Along the top of each side of a pallet cart's frame we need an upright guide face, flush with the frame's outer side, against which a docking station can steer the cart. It sits on a rail 50 mm wide and 990 mm long, which has a 10 mm T-slot along the middle of its top, and it must stand at least 35 mm above that top and take a 300 N sideways push anywhere along its length. The carts work indoors in a machining hall; 80 guides a year are needed.

An angle does both jobs: one leg lies on the rail and the other is the guide face. I laser-cut it from 4 mm S235, bend it once and blacken it.

The foot is 49 mm wide, so it stays within the 50 mm rail. Its three 9 mm holes lie 25 mm from the guide face, directly over the slot, at the middle and 300 mm to each side. The upright is 42 mm high. At 984 mm the angle ends 3 mm short of the rail at each end.

A push of 300 N at the top edge bends the foot at the line of its screws with 300 × 42 = 12,600 N mm. If only 50 mm of length resists it, less the 9 mm hole, the stress is 12,600/(41 × 4²/6) = 115 MPa, about half the yield of S235.

The upper corners at both ends are rounded to 8 mm, so that a station's guide doesn't meet a sharp point.

CAD program (FreeCAD, mm):

```python
"""Guide angle. Along x; the upright leg's outer face is y = 0."""

import math
import FreeCAD as App
import Part
from FreeCAD import Vector

GRID = 50
HALF = GRID / 2
CLEAR = {3: 3.4, 4: 4.5, 5: 5.5, 6: 6.6, 8: 9, 10: 11}  # ISO 273, medium
GUIDE_L, GUIDE_H, GUIDE_T, GUIDE_SCREWS = 984, 42, 4, (-300, 0, 300)


def folded_angle(t, r, depth, height, width):
    """Bent sheet of one width along x, with inner bend radius r and its outer faces on y = 0 and z = 0."""
    x = -width / 2
    c = r + t  # centre of the bend, in y and z
    diagonal = math.sqrt(0.5)

    def line(a, b):
        return Part.LineSegment(Vector(x, *a), Vector(x, *b)).toShape()

    def bend(radius, a, b):
        middle = c - radius * diagonal
        return Part.Arc(Vector(x, *a), Vector(x, middle, middle), Vector(x, *b)).toShape()

    profile = Part.Wire([
        line((depth, 0), (c, 0)),
        bend(r + t, (c, 0), (0, c)),
        line((0, c), (0, height)),
        line((0, height), (t, height)),
        line((t, height), (t, c)),
        bend(r, (t, c), (c, t)),
        line((c, t), (depth, t)),
        line((depth, t), (depth, 0)),
    ])
    return Part.Face(profile).extrude(Vector(width, 0, 0))


part = folded_angle(GUIDE_T, GUIDE_T, GRID - 1, GUIDE_H, GUIDE_L)

# upper corners of the upright leg
corners = [e for e in part.Edges
           if abs(e.CenterOfMass.z - GUIDE_H) < 1e-5 and abs(e.Length - GUIDE_T) < 1e-5]
part = part.makeFillet(8, corners)

holes = [Part.makeCylinder(CLEAR[8] / 2, GUIDE_T + 2, Vector(x, HALF, -1)) for x in GUIDE_SCREWS]
part = part.cut(holes)

result = part
Part.show(result)
```
